Water collects in the lower bend of a trumpet's main slide. A sprung lever holds a cork on the drain and lifts it when the player presses the other end. The datum is the pivot; "up" is toward the bend.

- Pivot: a 2.8 mm pin between ears 9 mm apart.
- Drain lip: a ring 5.5 mm across outside and 4.7 mm inside, facing down, 20.5 mm behind the pivot and 2.0 mm below it.
- Cork: 8.5 mm across, 4 mm thick, squeezed 0.4 mm when shut.
- The bend's outer face is an arc of 31.35 mm radius about a point 20.5 mm behind and 31.6 mm above the pivot. The pressed end swings toward it and stops there, after at least 20°.
- Spring: 0.8 mm wire, one coil beside each ear, 5.8 mm inside; each needs 2.9 mm of width. It pushes the pressed end outward.
- One finger works it, often wet.
- 1,500 a year.

Cup, arm, hub and handle lie at different heights and widths, so I cast them as one piece in CC754S brass and drill only the pivot in a jig.

The cup sits 20.5 mm behind the pivot. Its pocket is 8.6 mm across and 1.5 mm deep, so 2.5 mm of cork stands out to meet the lip. The pocket's floor is set for the 0.4 mm squeeze.

The hub is 8.6 mm long, 0.2 mm short of each ear, and 5.2 mm across, inside the spring's coils. The arm is only 2.8 mm wide, which leaves 3.1 mm on each side for a coil. The hole is 2.85 mm.

In front the arm curves up round the bend and widens to an oval handle, about 8.5 by 7.8 mm in plan. It meets the bend after 24°. The first 0.4 mm only frees the squeezed cork, so its middle then stands about 20.5 × sin 24° − 0.4 = 7.9 mm below the drain, and water runs out freely.

CAD program (FreeCAD, mm):

```python
"""Key lever. Pivot along y at the origin, the cup opening toward +z."""

from math import cos, radians, sin
import FreeCAD as App
import Part
from FreeCAD import Vector

TUBE_D = 12.7
PLAY = 0.05
CORNER_R = 25
NIPPLE_ANGLE = 11
NIPPLE_H = 2.2
PIVOT_ANGLE = 44
PIVOT_H = 6.3
CORK_D, CORK_T, CORK_SQUEEZE, CUP_D, CUP_H, CUP_DEPTH = 8.5, 4, 0.4, 10.8, 3.8, 1.5
ARM_W = 2.8
PADDLE_W = 8
HUB_D = 5.2
EAR_GAP = 9
PIVOT_D = 2.8
HUB_L = EAR_GAP - 0.4
PIVOT_R = CORNER_R + TUBE_D / 2 + PIVOT_H
CUP_X = -PIVOT_R * sin(radians(PIVOT_ANGLE - NIPPLE_ANGLE))
CORK_Z = PIVOT_R * cos(radians(PIVOT_ANGLE - NIPPLE_ANGLE)) - (CORNER_R + TUBE_D / 2 + NIPPLE_H) + CORK_SQUEEZE - CORK_T

holes = True


def line(a, b):
    return Part.LineSegment(a, b).toShape()


def sagitta_arc(a, b, sag):
    """Arc in the xz plane from a to b, bulging to the left of travel for sag > 0."""
    d = (b - a).normalize()
    middle = (a + b) * 0.5 + Vector(-d.z, 0, d.x) * sag
    return Part.Arc(a, middle, b).toShape()


rim, r = CORK_Z + CUP_DEPTH, CUP_D / 2
p = [
    Vector(CUP_X + r - 1, 0, rim - CUP_H + 0.2),
    Vector(2.4, 0, -2.2),
    Vector(19, 0, 15),
    Vector(17.4, 0, 16.2),
    Vector(0.5, 0, 0.4),
    Vector(CUP_X + r - 1, 0, rim - 0.5),
]
side_wire = Part.Wire([
    sagitta_arc(p[0], p[1], -1.1),
    sagitta_arc(p[1], p[2], -1),
    sagitta_arc(p[2], p[3], -0.9),
    sagitta_arc(p[3], p[4], 1),
    sagitta_arc(p[4], p[5], 0.9),
    line(p[5], p[0]),
])
side = Part.Face(side_wire).translated(Vector(0, -PADDLE_W / 2, 0)).extrude(Vector(0, PADDLE_W, 0))

arm = Part.makeBox(-2 * CUP_X, ARM_W, 40, Vector(CUP_X, -ARM_W / 2, -20))
ellipse = Part.Ellipse(Vector(15, 0, -20), 4.4, PADDLE_W / 2 - 0.1).toShape()
paddle = Part.Face(Part.Wire([ellipse])).extrude(Vector(0, 0, 40))
plan = arm.fuse(paddle)

hub = Part.makeCylinder(HUB_D / 2, HUB_L, Vector(0, -HUB_L / 2, 0), Vector(0, 1, 0))

c = [
    Vector(CUP_X, 0, rim - CUP_H),
    Vector(CUP_X + r - 1.5, 0, rim - CUP_H),
    Vector(CUP_X + r, 0, rim + 1.5 - CUP_H),
    Vector(CUP_X + r, 0, rim),
    Vector(CUP_X, 0, rim),
]
cup_wire = Part.Wire([
    line(c[0], c[1]),
    sagitta_arc(c[1], c[2], -0.44),
    line(c[2], c[3]),
    line(c[3], c[4]),
    line(c[4], c[0]),
])
cup = Part.Face(cup_wire).revolve(Vector(CUP_X, 0, rim), Vector(0, 0, 1), 360)
cork = Part.makeCylinder(CORK_D / 2 + PLAY, CUP_DEPTH, Vector(CUP_X, 0, CORK_Z))

lever = side.common(plan).fuse(hub).fuse(cup).cut(cork)
if holes:
    lever = lever.cut(Part.makeCylinder((PIVOT_D + PLAY) / 2, EAR_GAP, Vector(0, -EAR_GAP / 2, 0), Vector(0, 1, 0)))

result = lever.removeSplitter()
Part.show(result)
```
